Two halves of a bench-top pharmacy machine stand side by side on flat steel foot bars, and this part keeps the two inner bars at their distance. The bars are 18 mm wide and 10 mm thick, run parallel with their centre lines 40 mm apart, and each has an M5 thread right through on its centre line, level with the other bar's; the part lies on their top faces, in the open, where it is wiped with alcohol. Pushing the machine sideways puts up to 200 N along the line between the two threads, other joints stop the halves from sliding fore and aft, and 80 pieces are needed a year.

The load is a plain pull or push between two screws, so a flat strip will do. I cut it by laser from 4 mm 304 sheet, then tumble and passivate it: no bends, no tool, and no edges that catch a cloth.

It is 58 mm long, which is the 40 mm between the threads plus one bar width, so its ends finish flush with the bars' outer edges. It is 24 mm wide with 3 mm corners. The two holes are 5.5 mm for M5 and take up 0.5 mm of error in the bars' distance.

At a hole, (24 − 5.5) × 4 = 74 mm² remain. 200 N gives under 3 MPa, so strength doesn't set the thickness.

The model, in CadQuery:

```python
"""Tie plate."""

import cadquery as cq

HOUSING_W, HOUSING_GAP = 405, 20
HOUSING_X = [side * (HOUSING_W + HOUSING_GAP) / 2 for side in (-1, 1)]
BAR_X = 192.5
TIE_SIZE = (58, 24, 4)
CLEAR = {3: 3.4, 4: 4.5, 5: 5.5, 6: 6.6}

result = (
    cq.Workplane("XY")
    .box(*TIE_SIZE, centered=(True, True, False))
    .edges("|Z")
    .fillet(3)
    .faces(">Z")
    .workplane(origin=(0, 0, 0))
    .pushPoints([(side * (HOUSING_X[1] - BAR_X), 0) for side in (-1, 1)])
    .hole(CLEAR[5])
)
```
